- Job: the iron of a four-pole induction rotor, running at up to 24,000 rpm (800 Hz supply).
- Stator: 62 mm bore, 120 mm long, 24 slots.
- Shaft: a hard seat of 40.05 mm, which must take 7.2 Nm from the core without a key.
- Cage: 22 round copper bars of 4.5 mm on a 54 mm circle, brazed into a ring at each end of the core. The rings are 60.8 mm across. The core is in place during brazing.
- The bars must carry the flux's full effect: as little as possible may pass round them through the iron.
- 1,500 a year.

Passing 24 stator slots at 400 turns a second, the iron sees a ripple of 9.6 kHz, so it must be thin sheet. I stamp NO20, 0.2 mm thick, and interlock the stack, because a bonded one would not bear the brazing heat.

The outside is 61.2 mm, which leaves an air gap of 0.4 mm. The bar holes are 4.6 mm, giving the filler 0.1 mm. Each hole opens outward through a 1 mm mouth, so no closed bridge of iron leads flux past the bar. Between the holes stand teeth about 3 mm wide.

The bore is 40.00 mm, so it shrinks onto the shaft with 0.05 mm. Even if only the 4.7 mm ring inside the bars carries all the mass, the bore grows by about 0.015 mm at top speed, and the grip remains. Bore and outside are ground after stacking.

CAD program (FreeCAD, mm):

```python
"""Rotor core."""

import FreeCAD as App
import Part
from FreeCAD import Vector

CORE_L = 120
STATOR_BORE = 62
AIR_GAP = 0.4
ROTOR_D = STATOR_BORE - 2 * AIR_GAP
ROTOR_BORE = 40
BARS = 22
BAR_D = 4.5
BAR_PCD = 54
BRAZE_GAP = 0.1
BAR_MOUTH = 1  # each bar's slot is open to the air gap, so that no iron bridges the flux past the bar
stock = 0

core = Part.makeCylinder(ROTOR_D / 2 + stock, CORE_L)
core = core.cut(Part.makeCylinder(ROTOR_BORE / 2 - stock, CORE_L))

bar = Part.makeCylinder((BAR_D + BRAZE_GAP) / 2, CORE_L, Vector(BAR_PCD / 2, 0, 0))
mouth = Part.makeBox(BAR_D, BAR_MOUTH, CORE_L, Vector(BAR_PCD / 2, -BAR_MOUTH / 2, 0))
slot = bar.fuse(mouth).removeSplitter()
slots = [slot.rotated(Vector(0, 0, 0), Vector(0, 0, 1), i * 360 / BARS) for i in range(BARS)]

result = core.cut(slots).removeSplitter()
Part.show(result)
```
